- Keeps side light off a patch of water that is measured from above, and guards two probes.
- Datum: the underside of an optical block, on its axis; depths run downward.
- Fixing: four M4 threads in the block on R51, 90° apart. The part comes off for cleaning.
- Water surface: at 46 mm depth, give or take a few millimetres.
- Probes: 27 mm off the axis, down to 80 mm depth. Their hexagons reach 38 mm from the axis near the top.
- The ground, when the buoy stands ashore, is at 89 mm depth.
- The tube hangs in a well in the buoy's hull, 300 mm across at its foot. The well's roof is at 34 mm depth and its wall reaches down to 89 mm, all round.
- Silt must fall through, floating scum must get out and trapped air must escape.
- Load: 250 N upward at the lower rim, at one point, from a stone.
- Fresh water, algae and some sun.
- 300 a year, over five years.

An open-ended tube shades the water and lets silt drop straight through. It is 81 mm long, so it covers the probes by 1 mm and still clears flat ground by 8 mm.

Black ASA absorbs stray light and lasts outdoors. The tube is 86 mm across under the flange, with a 3 mm wall and 1° of draft, and leaves about 2 mm around the probes' hexagons. The flange is 114 mm wide and 4 mm thick, for the four screws.

Six 28 mm holes are centred on the waterline, so scum gets out even when the float rides some millimetres high or low. They open about two thirds of the tube's girth there, where the wall of the hull's well keeps the side light out. That wall also reaches 43 mm under water, so scum leaves the tube but not the well, and some can drift back. The water around the tube has some twelve times the surface of the water inside it, which thins the scum but doesn't remove it. No hole in this part can cure that: the well must be rinsed out each time the part comes off for cleaning. Three 6 mm holes near the top release air. All nine are drilled in an indexing jig after moulding, which spares the mould its slides.

Between the large holes some 14 mm of wall remains. If one such strip took all 250 N, it would bear about 6 MPa in compression. A stone under the middle of a hole is worse: it bends the band below, 21 mm high and 3 mm thick, between strips 41 mm apart. As a simple beam the band sees 250 × 41 / 4 = 2560 N·mm on 3 × 21² / 6 = 220 mm³, about 12 MPa. ASA yields at some 40 MPa, so it holds.

CAD program (FreeCAD, mm):

```python
"""Light shield."""

import math
import FreeCAD as App
import Part
from FreeCAD import Vector

BOTTOM = 0  # ashore the buoy stands on its flat bottom; shield, probes and mooring lie above it
WATERLINE = BOTTOM + 43
LEDGE_Z = BOTTOM + 85
POD_DRAFT = 1
RIB_DRAFT = 0.6
TUB_Z = LEDGE_Z + 12
BLOCK_FLANGE_D = 114
BLOCK_FLANGE = 8
BLOCK_SCREW_R = 51
SHIELD_TURN = 45
SHIELD_D, SHIELD_T, SHIELD_FLANGE, SHIELD_Z = 86, 3, 4, BOTTOM + 8
SHIELD_TOP = TUB_Z - BLOCK_FLANGE
SHIELD_H = SHIELD_TOP - SHIELD_Z
SHIELD_HOLES = [(14, 6, 3), (SHIELD_TOP - WATERLINE, 28, 6)]  # depth, diameter, count: for air, and across the waterline to let scum out


def polar(r, a, z=0):
    return Vector(r * math.cos(math.radians(a)), r * math.sin(math.radians(a)), z)


def tan(a):
    return math.tan(math.radians(a))


def turned(*points, rounds=()):
    """A solid of revolution from (radius, height) corners; rounds: (corner's index, radius)."""
    corners = [Vector(r, 0, z) for r, z in points]
    half = Part.Face(Part.makePolygon(corners + corners[:1]))
    solid = half.revolve(Vector(0, 0, 0), Vector(0, 0, 1), 360)
    for k, r in rounds:
        radius, z = points[k]
        edges = [e for e in solid.Edges if isinstance(e.Curve, Part.Circle)
                 and abs(e.Curve.Radius - radius) < 1e-4 and abs(e.Curve.Center.z - z) < 1e-4]
        solid = solid.makeFillet(r, edges)
    return solid


def post(d, z0, z1, slope=RIB_DRAFT):
    """A drafted boss or core pin: root at z0, diameter d at its tip z1."""
    return Part.makeCone(d / 2 + abs(z1 - z0) * tan(slope), d / 2, z1 - z0, Vector(0, 0, z0))


SHIELD_SCREWS = [polar(BLOCK_SCREW_R, a + SHIELD_TURN) for a in range(0, 360, 90)]


def shield_r(depth):
    return SHIELD_D / 2 - (depth - SHIELD_FLANGE) * tan(POD_DRAFT)


def shield_port(depth, d, angle):
    length = 5 * SHIELD_T
    port = Part.makeCylinder(d / 2, length, Vector(shield_r(depth) - length / 2, 0, -depth), Vector(1, 0, 0))
    return port.rotated(Vector(0, 0, 0), Vector(0, 0, 1), angle)


SHIELD_PORTS = [shield_port(depth, d, 360 * k / count) for depth, d, count in SHIELD_HOLES for k in range(count)]


def shield_moulding():
    """z = 0 bears on the optical block. A black tube that shades the surface and guards the probes. It is open below:
    silt falls through, and the view ends in open water, in the hull's shadow."""
    f = BLOCK_FLANGE_D / 2
    part = turned((shield_r(0) - SHIELD_T, 0), (f, 0), (f - 0.1, -SHIELD_FLANGE), (shield_r(SHIELD_FLANGE), -SHIELD_FLANGE), (shield_r(SHIELD_H), -SHIELD_H),
                  (shield_r(SHIELD_H) - SHIELD_T, -SHIELD_H), rounds=[(3, 1.5), (4, 1)])
    return part.cut([post(4.5, -SHIELD_FLANGE, 0).translated(p) for p in SHIELD_SCREWS])


result = shield_moulding().cut(SHIELD_PORTS)
Part.show(result)
```
